- Eight TO-247 transistors in a pump controller give off 30 W together. Keep the part under them within 35 K of the air, which is at 0 to 40 C. It also carries their circuit board.
- Datum: centre of the top face, 24 mm above a flat steel floor; x along the air stream.
- Transistors lie on a thin insulating pad, from y = -5.9 to 15.1. Their M3 screws, at y = 9 and x = ±10, ±30, ±50, ±70, reach 5.4 mm below the top face. The pad is 0.3 mm thick and covers x = ±81, y = -8.5 to 18.5.
- Board: four M3 spacers with 6 mm studs at (±87, ±27).
- Thermistor lug: M3 screw at (83, -9), through a ring 7 mm across.
- Floor: four M3 standoffs, 4.2 mm in diameter and 18.8 mm high, at (±60, ±27), screwed from above.
- A 60 mm fan blows along x, its centre 12 mm above the datum.
- Room: x from -92.9 (fan screws) to 94, y from -34.2 to 35.3.
- Make 1,500 a year.

Long, even fins along the air stream suit an extrusion, so I take 6063-T6, sawn to 184 mm, drilled, tapped and black anodised.

- **Fins point down** and stand on the floor, which closes their gaps into seven air channels. The flat top is left for the transistors.
- **Eight fins, 2.5 mm thick at a 9 mm pitch.** The gaps are 6.5 mm wide and 19 mm deep, a ratio of three that extrudes readily. They give (7 x 44.5 + 2 x 19) x 184 = 64,000 mm². At an assumed 22 W/m²K, 30 W warms that by 21 K; to be tested.
- **Every hole lies over a gap**, at y = ±9 or ±27. So all go straight through the base, and the 6 mm studs come out without meeting a fin.
- **Base, 5 mm.** It gives M3 ten turns of thread.
- **Standoffs stand in the outer gaps**, with 1.15 mm on each side. They end 0.2 mm below the base, so the fins take the seat.
- **Length.** The end spacers sit 5 mm from the sawn faces, and the fan's screws stay 0.9 mm away.
- **The thermistor's hole is at x = 85**, not at the brief's 83. At 83 the lug's ring would reach x = 79.5, 1.5 mm over the pad's corner, and couldn't lie flat on the metal. At 85 there is 0.5 mm between ring and pad. The lug and its leads move 2 mm with the hole.

CAD program (build123d, mm):

```python
"""Heat sink."""

from build123d import *

CLEAR = {3: 3.4, 4: 4.5}  # clearance holes by thread
SIDES = (-1, 1)


def corners(centre, a, b):
    """A pattern of four holes."""
    return [(centre[0] + i * a / 2, centre[1] + j * b / 2) for i in SIDES for j in SIDES]


SINK_L = 184
SINK_H = 24
SINK_BASE = 5
SINK_R = 0.8
FINS, FIN_T, FIN_PITCH = 8, 2.5, 9
SINK_W = (FINS - 1) * FIN_PITCH + FIN_T
SINK_HOLES = corners((0, 0), 120, 6 * FIN_PITCH)
DEVICES = [(20 * (k - 3.5), FIN_PITCH) for k in range(8)]  # screws of the TO-247 cases
THERMISTOR_AT = (85, -FIN_PITCH)  # 2 beyond the brief's place, so that the lug's ring clears the pad
INVERTER_HOLES = corners((0, 0), 174, 6 * FIN_PITCH)


def holes(d, places, depth=None):
    with Locations(*places):
        Hole(d / 2, depth)


def sink_section():
    with BuildSketch() as section:
        Rectangle(SINK_W, SINK_BASE, align=(Align.CENTER, Align.MAX))
        with GridLocations(FIN_PITCH, 0, FINS, 1):
            Rectangle(FIN_T, SINK_H, align=(Align.CENTER, Align.MAX))
        fillet(section.vertices(), SINK_R)
    return section.sketch


SINK_TAPS = DEVICES + INVERTER_HOLES + [THERMISTOR_AT]

with BuildPart() as sink:
    with BuildSketch(Plane.YZ):
        add(sink_section())
    extrude(amount=SINK_L / 2, both=True)
    holes(3, SINK_TAPS)
    holes(CLEAR[3], SINK_HOLES)

result = sink.part
```
